Subject: the joint between the lifting screw and the specimen stage of our hardness tester.

The stage is built and adjusted on the bench, then dropped onto the screw as a unit, turned square to the machine and locked. It must come off again for service. This part stays on the stage.

Heights are from the upper end of the screw, which is 38 mm in diameter:
- The screw has a 20 mm H7 bore, 20 deep. An M5 set screw enters it from the rear at -6.
- The stage's flat underside lies at +3. Three countersunk M3 screws come down through it, 120° apart on a 6 mm radius, and reach to -4.5.

Its worst load is a 3 kg specimen centred over the shifted table's edge: 29 N, 62.5 mm off the axis, or 1.8 N m. The place is dry and indoors. Make 400 a year.

The stage has to drop in, turn to any angle and lock, which suggests a plain round spigot under a collar. Both are round, so the part is turned from free-cutting steel bar, tapped on the mill and blackened.

The spigot is 19.95 mm in diameter, so it slides into the 20 mm bore by hand and turns freely until the set screw clamps it. It is 18 mm long. The bore is 2 mm deeper, so the collar seats and not the tip. Over that length the 1.8 N m of an off-centre specimen becomes a side force of about 1.8 / 0.018 = 100 N at each end, which is little for steel of this size.

A groove runs round the spigot where the set screw presses, 5 mm wide and 0.3 mm deep, with its middle 6 mm below the collar. On the sliding surface itself the screw would raise a burr that can be higher than the 0.05 mm of play, and the stage would jam when it should come off for service. In the groove the burr has 0.3 mm of room, at whatever angle the stage is locked.

The collar is 3 mm thick and sets the stage's height. Its diameter is 38 mm, the same as the screw's, which gives the stage the widest seat that the screw's end can support.

Three M3 threads, 9 mm deep, take the stage's screws, which enter by 7.5 mm. They leave 2.5 mm of metal to the spigot's surface, and 2.2 mm to the floor of the groove.

The part in build123d (millimetres):

```python
"""Stage spigot. z = 0 is the collar's top, where the stage lies: +3 from the screw's upper end."""

from math import cos, radians, sin
from build123d import *

Z = Vector(0, 0, 1)
CUT = Mode.SUBTRACT
PITCH = {2: 0.4, 2.5: 0.45, 3: 0.5, 4: 0.7, 5: 0.8, 6: 1, 8: 1.25, 10: 1.5, 12: 1.75}
RUN = 0.05


def polar(radius, angle, z=0):
    return Vector(radius * cos(radians(angle)), radius * sin(radians(angle)), z)


def at(origin, z_dir=Z, x_dir=None):
    """The place of a piece whose own z points along z_dir."""
    return Location(Plane(origin=origin, x_dir=x_dir, z_dir=z_dir))


LIFT_D = 38
SPIGOT_D = 20
SPIGOT_L = 18
SPIGOT_COLLAR = 3
SPIGOT_CLAMP = 6  # from the collar down to the set screw's axis
SPIGOT_GROOVE = (5, 0.3)  # width and depth; it keeps the set screw's burr off the bore
SPIGOT_SCREWS = [polar(6, a) for a in (90, 210, 330)]


def outline(corners, plane=Plane.XY):
    """A sketch through corners (u, v) or (u, v, radius); a negative radius is a chamfer."""
    with BuildSketch(plane) as sketch:
        Polygon(*[c[:2] for c in corners], align=None)
        for u, v, radius in [c for c in corners if len(c) > 2]:
            corner = sketch.vertices().sort_by_distance((u, v, 0))[0]
            fillet(corner, radius) if radius > 0 else chamfer(corner, -radius)
    return sketch.sketch


def turned(*profile, mode=Mode.ADD):
    """Revolves a closed profile of (diameter, z) or (diameter, z, radius) about z."""
    revolve(outline([(d / 2, *rest) for d, *rest in profile], Plane.XZ), Axis.Z, mode=mode)


def pins(places, along, d, length, mode=Mode.ADD):
    with Locations(*[at(p, along) for p in places]):
        Cylinder(d / 2, length, align=(Align.CENTER, Align.CENTER, Align.MIN), mode=mode)


def holes(places, along, d, depth):
    pins(places, along, d, depth, CUT)


def tapped(places, along, d, depth, pitch=None):
    """Blind threads, drilled a pitch and a half deeper."""
    pitch = pitch or PITCH[d]
    holes(places, along, d, depth)
    holes(places, along, d - pitch, depth + 1.5 * pitch)


d, tip = SPIGOT_D - RUN, -SPIGOT_COLLAR - SPIGOT_L
(wide, deep), middle = SPIGOT_GROOVE, -SPIGOT_COLLAR - SPIGOT_CLAMP
floor, low, high = d - 2 * deep, middle - wide / 2, middle + wide / 2
with BuildPart() as spigot:
    turned((0, tip), (d, tip, -1), (d, low), (floor, low), (floor, high), (d, high), (d, -SPIGOT_COLLAR), (LIFT_D, -SPIGOT_COLLAR, -0.3), (LIFT_D, 0, -0.3), (0, 0))
    tapped(SPIGOT_SCREWS, -Z, 3, 9)

result = spigot.part
```
